This piece closes the top of a welded sheet-metal vacuum body and carries a removable bonnet. Datum: the centre of its sealing face; x runs along the body's width.

- Body: 150 x 34.6 mm outside, corners 6 mm, welded in from below, its end 6 mm under the sealing face.
- Passage: 144 x 28.6 mm, corners 3 mm. A carriage with 0.3 mm play a side is lowered through it.
- Bonnet: flat underneath, 176 x 70 mm, corners 5 mm; M6 screws at x = ±53 and ±81, y = ±28, reaching 8 mm down; 4 mm dowels at (-83, 0) and (83, 5).
- Seal: an O-ring of 2.62 mm cord, 113.97 mm inside, between the two faces.
- Ultra-high vacuum inside, bake at 150 °C.
- Height: 15 mm at most. 800 a year.

Welding would warp a finished sealing face, so the flange is a 304 frame, milled from a laser-cut blank, with face, groove and dowel holes cut after it is on the body.

It is 10 mm thick: 6 mm above the body's end, plus a mouth 4 mm deep that lines the body up for welding with 0.2 mm of play. The outline follows the bonnet.

The O-ring lies in an oblong groove on a 154 x 40 mm course with 8 mm corners, which stretches it about 2%. At 2 mm deep the groove squeezes the cord by 0.62 mm, or 24%, and the faces then meet metal to metal. Its 3.5 mm width leaves the rubber room to spread. The groove stays inside all screws and dowels, so none of them can leak into the vacuum.

A 1 mm chamfer round the passage leads the carriage in. The dowel holes are reamed 0.02 mm under size for a press fit.

The model, in FreeCAD:

```python
"""Top flange."""

import FreeCAD as App
import Part
from FreeCAD import Vector

RUNNER = (12, 28, 8)
RUNNING_PLAY = 0.3
PRESS = 0.02  # a dowel's hole is reamed so much under
FIT_UP = 0.2  # play of pieces that are let in and welded
BODY_W = 150
WALL = 3
BEND_R = 3
MOUTH_DEEP = 4
LEAD_IN = 1
POCKET_W, POCKET_T = BODY_W - 2 * WALL, RUNNER[1] + 2 * RUNNING_PLAY
BODY_T = POCKET_T + 2 * WALL
BONNET_L = 176
BONNET_W = 70
BONNET_T = 10
BONNET_R = 5
BONNET_SCREWS = [(x, y) for x in (-81, -53, 53, 81) for y in (-28, 28)]
BONNET_DOWELS = [(-83, 0), (83, 5)]  # one off the middle, so that the bonnet goes on only one way round
DOWEL_D = 4
DOWEL_DEEP = 7
SEAL_L, SEAL_W, SEAL_R = 154, 40, 8  # the O-ring's course
SEAL_GROOVE_W = 3.5
SEAL_GROOVE_DEEP = 2


def rounded_block(length, width, radius, z, height):
    """A block about the z axis, from z upwards, with its upright edges rounded."""
    block = Part.makeBox(length, width, height, Vector(-length / 2, -width / 2, z))
    upright = [e for e in block.Edges if abs(e.CenterOfMass.z - (z + height / 2)) < 1e-6]
    return block.makeFillet(radius, upright)


flange = rounded_block(BONNET_L, BONNET_W, BONNET_R, -BONNET_T, BONNET_T)
flange = flange.cut(rounded_block(POCKET_W, POCKET_T, BEND_R, -BONNET_T, BONNET_T))

# lead-in round the top of the pocket
rim = [
    e
    for e in flange.Edges
    if abs(e.CenterOfMass.z) < 1e-6
    and abs(e.CenterOfMass.x) < POCKET_W / 2 + 0.01
    and abs(e.CenterOfMass.y) < POCKET_T / 2 + 0.01
]
flange = flange.makeChamfer(LEAD_IN, rim)

mouth = rounded_block(BODY_W + FIT_UP, BODY_T + FIT_UP, BEND_R + WALL, -BONNET_T, MOUTH_DEEP)

seal_outer, seal_inner = [
    rounded_block(SEAL_L + grow, SEAL_W + grow, SEAL_R + grow / 2, -SEAL_GROOVE_DEEP, SEAL_GROOVE_DEEP)
    for grow in (SEAL_GROOVE_W, -SEAL_GROOVE_W)
]
groove = seal_outer.cut(seal_inner)

screws = [Part.makeCylinder(6 / 2, BONNET_T, Vector(x, y, -BONNET_T)) for x, y in BONNET_SCREWS]
dowels = [
    Part.makeCylinder((DOWEL_D - PRESS) / 2, DOWEL_DEEP, Vector(x, y, -DOWEL_DEEP))
    for x, y in BONNET_DOWELS
]

for tool in [mouth, groove] + screws + dowels:
    flange = flange.cut(tool)

result = flange.removeSplitter()
Part.show(result)
```
